Four of these hold the motors of a small indoor quadcopter and are also its landing feet, so 200,000 a year. Heights are from the floor, on the motor's axis, with x pointing outward.

The motor is a can 6.0 mm across and 15 mm long with a 0.3 mm rounded shoulder. Its lower end sits at z = 4.8. Two 0.5 mm leads leave that end at y = ±1.6 and must get out to run up the outside.

The circuit board lies from z = 13 to 14, give or take 0.1 mm in thickness. It has a 7.8 mm hole on the axis, with a notch 1.3 mm wide that reaches 4.55 mm toward -x. At least 0.9 mm of board surrounds the hole. The propeller's blades pass above z = 22.3.

Motor torque peaks at 0.45 mN m, and a hard landing pushes up with 20 N. Room air runs from dry to humid. A repair bench must be able to take the motor out and use the mount again.

Snap features that must work more than once, on a foot that gets knocked, suit PA6. Two mould slides form the outside and one core pin the bore.

The bore is 6.15 mm at the can's lower end and has 0.5 degrees of draft. Two lands guide the can at 6.0 mm, then narrow to 5.75 mm, so they still grip when the nylon swells. Lips at 5.55 mm close over the shoulder, and a slit on the inner side lets them spread. A 1.2 mm hole in the foot admits a pin to push the motor out. The leads leave by a window on each side.

Lugs rest on the board, and four ribs over 8.0 mm press in its hole. Barbs on two tongues catch 1.1 mm below the lugs, so the thickest board fits. The can then blocks the tongues from bending in. In a landing the barbs bear 20 / (2 x 1.6 x 0.4) = 16 MPa. A key sets the direction.

The part in CadQuery (millimetres):

```python
"""Motor mount."""

import cadquery as cq
from math import radians, tan

DECK = 13  # floor to the board's underside
BOARD_T, BOARD_SCATTER = 1, 0.1
MOUNT_HOLE_D = 7.8
KEY_W, KEY_REACH = 1, 4.4
MOTOR_D = 6
MOTOR_L = 15
MOUNT_H, MOTOR_Z = 21, 4.8
SLEEVE_D, SLEEVE_TOP_D, LEG_D = 8, 7.7, MOUNT_HOLE_D - 0.25
FOOT = [(1.4, 0), (2.7, 2.1), (LEG_D / 2, 4.9)]  # radius, height
FOOT_FILLET, RIM_FILLET = 0.8, 0.2
FOOT_ROOM = [(0.6, 0), (0.65, 0.9), (1.8, 2.6), (2.5, MOTOR_Z)]  # the can stands on its rim, clear of its leads; a pin through the tip pushes it out
LEAD_WAY_W, LEAD_WAY_Z = 2.4, (2.4, MOTOR_Z + 0.3)  # a lead leaves on each side of the foot
BORE_D, BORE_DRAFT = MOTOR_D + 0.15, 0.5  # at the can's lower end; a hollow land of the can's size runs down it in line with each window
WINDOW_W, WINDOW_Z = 2.6, (16, 18.7)
GRIP_D = MOTOR_D - 0.25  # above the windows the can springs the lands apart, and so has no play, even when the nylon has swollen
LIP_D, LIP_Z, MOUTH_D = MOTOR_D - 0.45, MOTOR_Z + MOTOR_L + 0.1, MOTOR_D + 0.6  # each land ends in a lip, whose crest lies over the can's shoulder
LIP_BACK = 35  # from the axis, so that the motor comes out by hand, and the lips strip off the core
NOTCH_W, NOTCH_DEPTH = 2.2, 0.6
SLIT_W, SLIT_Z, SLIT_R = 2.8, 14.9, 0.8  # the inner notch runs down so far, and lets the lips spread
TONGUE_W = 1.6  # each window's sill is the free end of a tongue, between slits wide enough for the mould's steel
TONGUE_Z, TONGUE_ROOT_R = 8.5, 0.2
LUG_R, LUG_H, LUG_X = 4.5, 0.8, (2.1, 3.7)
RIB_W, RIB_TIGHT, RIB_LEAD_IN = 0.8, 0.2, 0.8  # four ribs are pressed into the board's hole, so that the mount can't shift or rock
RIB_PITCH = WINDOW_W + RIB_W  # they stand at the edges of the tongues' slits, where their pressure doesn't spread the lands
BARB, BARB_H, BARB_Z = 0.4, 1.4, DECK - BOARD_SCATTER  # its square back takes the landings, and clears the thickest board
BOTTOM = (True, True, False)


def mount_body():
    """The outside of a motor mount; x points out along the arm."""
    seat = DECK + BOARD_T
    profile = (
        cq.Sketch()
        .polygon([(0, 0), *FOOT, (LEG_D / 2, seat), (SLEEVE_D / 2, seat), (SLEEVE_TOP_D / 2, MOUNT_H), (0, MOUNT_H), (0, 0)])
        .vertices(cq.selectors.BoxSelector((0.1, -1, -1), (LEG_D / 2, FOOT[1][1] + 0.1, 1)))
        .fillet(FOOT_FILLET)
        .reset()
        .vertices(cq.selectors.NearestToPointSelector((SLEEVE_TOP_D / 2, MOUNT_H, 0)))
        .fillet(RIM_FILLET)
        .reset()
    )
    body = cq.Workplane("XZ").placeSketch(profile).revolve()

    # lugs that rest on the board: four on the diagonals, one on each tongue, one over the key
    lug_x = sum(LUG_X) / 2
    lugs = (
        cq.Workplane("XY", origin=(0, 0, seat))
        .pushPoints([(-lug_x, 0), (lug_x, 0)])
        .rect(LUG_X[1] - LUG_X[0], 2 * LUG_R)
        .extrude(LUG_H)
        .union(cq.Workplane("XY", origin=(0, 0, seat)).box(TONGUE_W, 2 * LUG_R, LUG_H, centered=BOTTOM))
        .union(cq.Workplane("XY", origin=(-LUG_R / 2, 0, seat)).box(LUG_R, KEY_W + 0.6, LUG_H, centered=BOTTOM))
        .intersect(cq.Workplane("XY", origin=(0, 0, seat)).circle(LUG_R).extrude(LUG_H))
    )

    # the key, four ribs that are tight in the board's hole, and two barbs that catch under it
    key = cq.Workplane("XY", origin=(-KEY_REACH + 1, 0, DECK)).slot2D(2, KEY_W).extrude(BOARD_T)
    rib = (MOUNT_HOLE_D + RIB_TIGHT) / 2
    ribs = (
        cq.Workplane("XZ")
        .polyline([(0, BARB_Z - RIB_LEAD_IN), (LEG_D / 2, BARB_Z - RIB_LEAD_IN), (rib, BARB_Z), (rib, seat), (0, seat)])
        .close()
        .revolve()
        .intersect(
            cq.Workplane("XY")
            .pushPoints([(-RIB_PITCH / 2, 0), (RIB_PITCH / 2, 0)])
            .rect(RIB_W, 2 * LUG_R)
            .extrude(seat)
        )
    )
    crest = MOUNT_HOLE_D / 2 + BARB
    barbs = (
        cq.Workplane("XZ")
        .polyline([(0, BARB_Z - BARB_H), (LEG_D / 2, BARB_Z - BARB_H), (crest, BARB_Z - 0.3), (crest, BARB_Z), (0, BARB_Z)])
        .close()
        .revolve()
        .intersect(cq.Workplane("XY").box(TONGUE_W, 2 * LUG_R, DECK, centered=BOTTOM))
    )

    # the windows, whose sides run down as slits and free the tongues; the can locks them once it is in
    window = (
        cq.Sketch()
        .polygon([
            (-WINDOW_W / 2, TONGUE_Z),
            (-TONGUE_W / 2, TONGUE_Z),
            (-TONGUE_W / 2, WINDOW_Z[0]),
            (TONGUE_W / 2, WINDOW_Z[0]),
            (TONGUE_W / 2, TONGUE_Z),
            (WINDOW_W / 2, TONGUE_Z),
            (WINDOW_W / 2, WINDOW_Z[1]),
            (-WINDOW_W / 2, WINDOW_Z[1]),
            (-WINDOW_W / 2, TONGUE_Z),
        ])
        .vertices("<Y")
        .fillet(TONGUE_ROOT_R)
        .reset()
    )
    windows = cq.Workplane("XZ").placeSketch(window).extrude(LUG_R, both=True)

    # a lead comes out on each side of the foot
    lead_way = (
        cq.Workplane("XY", origin=(0, 0, LEAD_WAY_Z[0]))
        .box(LEAD_WAY_W, 2 * LUG_R, LEAD_WAY_Z[1] - LEAD_WAY_Z[0], centered=BOTTOM)
        .edges("|Y")
        .fillet(LEAD_WAY_W / 4)
    )
    return body.union(lugs).union(key).union(ribs).union(barbs).cut(windows).cut(lead_way)


def mount_bore():
    """The room in a motor mount: the hollow foot, the bore between its lands and lips, and the mouth."""
    land, grip, lip, lintel = MOTOR_D / 2, GRIP_D / 2, LIP_D / 2, WINDOW_Z[1]
    widest = BORE_D / 2 + (MOUNT_H - MOTOR_Z) * tan(radians(BORE_DRAFT))
    bore = (
        cq.Workplane("XZ")
        .polyline([(0, 0), *FOOT_ROOM, (BORE_D / 2, MOTOR_Z), (widest, MOUNT_H), (0, MOUNT_H)])
        .close()
        .revolve()
    )
    lands = (
        cq.Workplane("XZ")
        .polyline([
            (LUG_R, MOTOR_Z),
            (land, MOTOR_Z),
            (land, lintel),
            (grip, lintel + 0.3),
            (grip, LIP_Z - (grip - lip) / tan(radians(LIP_BACK))),
            (lip, LIP_Z),
            (lip, MOUNT_H),
            (LUG_R, MOUNT_H),
        ])
        .close()
        .revolve()
        .intersect(cq.Workplane("XY").box(WINDOW_W, 2 * SLEEVE_D, MOUNT_H, centered=BOTTOM))
    )
    mouth = (
        cq.Workplane("XZ")
        .polyline([(0, LIP_Z), (lip, LIP_Z), (MOUTH_D / 2, MOUNT_H), (0, MOUNT_H)])
        .close()
        .revolve()
    )
    notch = cq.Workplane("XY", origin=(0, 0, MOUNT_H - NOTCH_DEPTH)).box(2 * LUG_R, NOTCH_W, NOTCH_DEPTH, centered=BOTTOM)
    slit = (
        cq.Workplane("XY", origin=(-LUG_R / 2, 0, SLIT_Z))
        .box(LUG_R, SLIT_W, MOUNT_H - SLIT_Z, centered=BOTTOM)
        .edges("|X and <Z")
        .fillet(SLIT_R)
    )
    return bore.cut(lands).union(mouth).union(notch).union(slit)


result = mount_body().cut(mount_bore())
```
